- Black front strip above a dehydrator's door; holds display, four touch keys and a buzzer.
- Datum: strip centre on the steel front frame; x right, y up, z forward.
- Room: x ±170, y ±22, z 0 to 20.7.
- Screws for plastic, 3 mm, come through the frame at (−148, 8), (−115, −6), (148, 0).
- Display board: front face at z = 10.5, same screws at (−95, 0), (22, −11), (75, 11), (131, −5). Its display needs a 53 × 22 mm window at (−62, 0).
- Key springs, 7.5 mm across, stand on the board at x = 33, 61, 89, 117, y = −5, and press forward; fitted length 7.7 mm. Between spring and finger: 1 to 2 mm of plastic.
- A 324 × 37 × 0.5 mm film covers the front.
- The door's 6 mm pivot pin turns at x = −163.2, z = 14.2 and rises to y = −16.9. It is carried elsewhere.
- Steam from the door, wet fingers, 55 °C inside. 30,000 a year.

Water must stay out, so the keys have no openings: the springs sense through the wall. At each key a round seat thins the moulding to 1.2 mm, and with the 0.5 mm film the finger is 1.7 mm from the spring. The film lies in a recess of its own thickness and also closes the display window.

It is injection moulded in flame-retardant PC-ABS, because it encloses a powered circuit during unattended runs. The shell is 337 × 43 × 19.9 mm with 2 mm walls and 1° of draft, open at the back, so board and springs go in from there.

All screws come from behind into 6 mm bosses with 2.4 mm pilots. Three bosses reach the frame; four end at z = 10.5 and seat the board.

A 7 mm pocket covers the pivot pin with 0.5 mm of room all round, so the door's load never reaches the plastic. The buzzer sounds through three slots in the left end, away from the steam that rises in front.

The model, in FreeCAD:

```python
"""Control housing."""

import math
import FreeCAD as App
import Part
from FreeCAD import Vector

WIDTH = 340
DEPTH = 450
T = 0.6
END = 213.5
CLIP_T = 0.5
FACE = -END - T
BACK = END + CLIP_T + 2 * T
FRONT = BACK - DEPTH
WALL = 2
DRAFT = 1
ROOT_R = 0.6
TRIM_T = 0.8
TRIM_ROOM = 0.7
DOOR_W = WIDTH - 2 * (TRIM_T + TRIM_ROOM)
NOSE_R = 5.5
PIVOT_IN = 5.7  # behind the strip's front
PIVOT = (-163.2, FRONT + TRIM_T + PIVOT_IN)
PIN_D = 6
SOCKET = 7
BOSS_D = 10.5
STRIP_H = 43
STRIP_R = 2
STRIP_T = FACE - FRONT - TRIM_T
FASCIA, FASCIA_T = (324, 37, 1), 0.5
KEYS = [(33 + 28 * k, -5) for k in range(4)]
DISPLAY_AT = (-62, 0)
DISPLAY_WINDOW = (53, 22)
BOARD_SEAT = 10.5
DISPLAY_SCREWS, STRIP_SCREWS = [(-95, 0), (22, -11), (75, 11), (131, -5)], [(-148, 8), (-115, -6), (148, 0)]
SCREW_BOSS, BOSS_PILOT = 6, 2.4  # for 3 mm thread-forming screws
SOUND_SLOT = (4, 5)
SOUND_YS = (-4, 4, 12)
KEY_SKIN = 1.7
SPRING_D = 7.5


def nosed_block(height, depth, inset=0, edge_r=0):
    """Block for the strip's outside or its hollow, from the back at z = 0 to the front, with both upright front edges round."""
    x, y, z = DOOR_W / 2 - inset, height / 2 - inset, depth - inset
    draft = z * math.tan(math.radians(DRAFT))
    block = Part.makeWedge(
        -x, 0, -y, -y + draft, -x + draft,
        x, z, y, y - draft, x - draft,
    ).rotated(Vector(0, 0, 0), Vector(1, 0, 0), 90)
    nose = [
        edge for edge in block.Edges
        if edge.CenterOfMass.z > z - 0.01 and abs(edge.CenterOfMass.x) > 1
    ]
    block = block.makeFillet(NOSE_R - inset, nose)
    if edge_r:
        edges = [
            edge for edge in block.Edges
            if abs(edge.CenterOfMass.y) > height / 3 and edge.CenterOfMass.z > 1
        ]
        block = block.makeFillet(edge_r, edges)
    return block


def pin_hole(thickness, edge, depth, d):
    """Blind hole for an ISO 2338 pin, in the edge at y = edge of a moulding so thick."""
    bottom = Vector(PIVOT[0], edge - math.copysign(depth, edge), thickness - PIVOT_IN)
    return Part.makeCylinder(d / 2, 80, bottom, Vector(0, math.copysign(1, edge), 0))


def strip_socket():
    return pin_hole(STRIP_T, -STRIP_H / 2, SOCKET, PIN_D + 1)  # it only covers the pin, which is carried elsewhere


def sound_slots():
    x = -DOOR_W / 2  # in the left end, away from the steam over the door
    w, h = SOUND_SLOT
    top = w / 2 - h / math.tan(math.radians(85))
    slots = []
    for y in SOUND_YS:
        outline = Part.makePolygon([
            Vector(x, y - w / 2, 0),
            Vector(x, y + w / 2, 0),
            Vector(x, y + top, h),
            Vector(x, y - top, h),
            Vector(x, y - w / 2, 0),
        ])
        slots.append(Part.Face(outline).extrude(Vector(2 * WALL, 0, 0)))
    return slots


def cones(spots, z, bottom_r, top_r, height):
    """Equal upright cones, standing at z on all the spots."""
    return [Part.makeCone(bottom_r, top_r, height, Vector(x, y, z)) for x, y in spots]


outside, inner = nosed_block(STRIP_H, STRIP_T, edge_r=STRIP_R), STRIP_T - WALL

# boss round the upper pin
boss_r = BOSS_D / 2
boss_arc = Part.Arc(
    Vector(0, 0, -boss_r),
    Vector(boss_r * math.sqrt(0.5), 0, -boss_r * math.sqrt(0.5)),
    Vector(boss_r, 0, 0),
).toShape()
boss_sides = Part.makePolygon([
    Vector(boss_r, 0, 0),
    Vector(boss_r, 0, BOSS_D),
    Vector(-BOSS_D, 0, BOSS_D),
    Vector(-BOSS_D, 0, -boss_r),
    Vector(0, 0, -boss_r),
])
pivot_boss = Part.Face(Part.Wire([boss_arc] + boss_sides.Edges)).extrude(Vector(0, SOCKET + WALL, 0))
pivot_boss.translate(Vector(PIVOT[0], -STRIP_H / 2, STRIP_T - PIVOT_IN))

hollow = nosed_block(STRIP_H, STRIP_T, WALL, ROOT_R).cut(pivot_boss)
housing = outside.cut(hollow).cut(strip_socket()).cut(sound_slots())

for spots, seat in ((STRIP_SCREWS, 0), (DISPLAY_SCREWS, BOARD_SEAT)):
    length = inner - seat
    housing = housing.fuse(cones(spots, seat, SCREW_BOSS / 2, SCREW_BOSS / 2 + 0.2, length))
    housing = housing.cut(cones(spots, seat, BOSS_PILOT / 2, BOSS_PILOT / 2 - length / 100, length))

# seats of the touch springs
spring_z = STRIP_T - KEY_SKIN - 3
housing = housing.fuse(cones(KEYS, spring_z, SPRING_D / 2 + 1.4, SPRING_D / 2 + 1.5, 3))
housing = housing.cut(cones(KEYS, spring_z, SPRING_D / 2 + 0.4, SPRING_D / 2 + 0.3, 3))

recess_w, recess_h = FASCIA[0] + 0.8, FASCIA[1] + 0.6
fascia_recess = Part.makeBox(
    recess_w, recess_h, FASCIA_T, Vector(-recess_w / 2, -recess_h / 2, STRIP_T - FASCIA_T)
)
fascia_recess = fascia_recess.makeFillet(
    FASCIA[2], [edge for edge in fascia_recess.Edges if edge.BoundBox.ZLength > FASCIA_T / 2]
)

# the display window widens towards the inside
flare = WALL * math.tan(math.radians(3))
core_w, core_h = DISPLAY_WINDOW[0] - 2, DISPLAY_WINDOW[1] - 2  # between the centres of the corner radii
core = Part.makePlane(
    core_w, core_h, Vector(DISPLAY_AT[0] - core_w / 2, DISPLAY_AT[1] - core_h / 2, inner)
).OuterWire
display_window = Part.makeLoft(
    [core.makeOffset2D(1 + flare), core.makeOffset2D(1).translated(Vector(0, 0, WALL))],
    True,
    True,
)

result = housing.cut(fascia_recess).cut(display_window).removeSplitter()
Part.show(result)
```
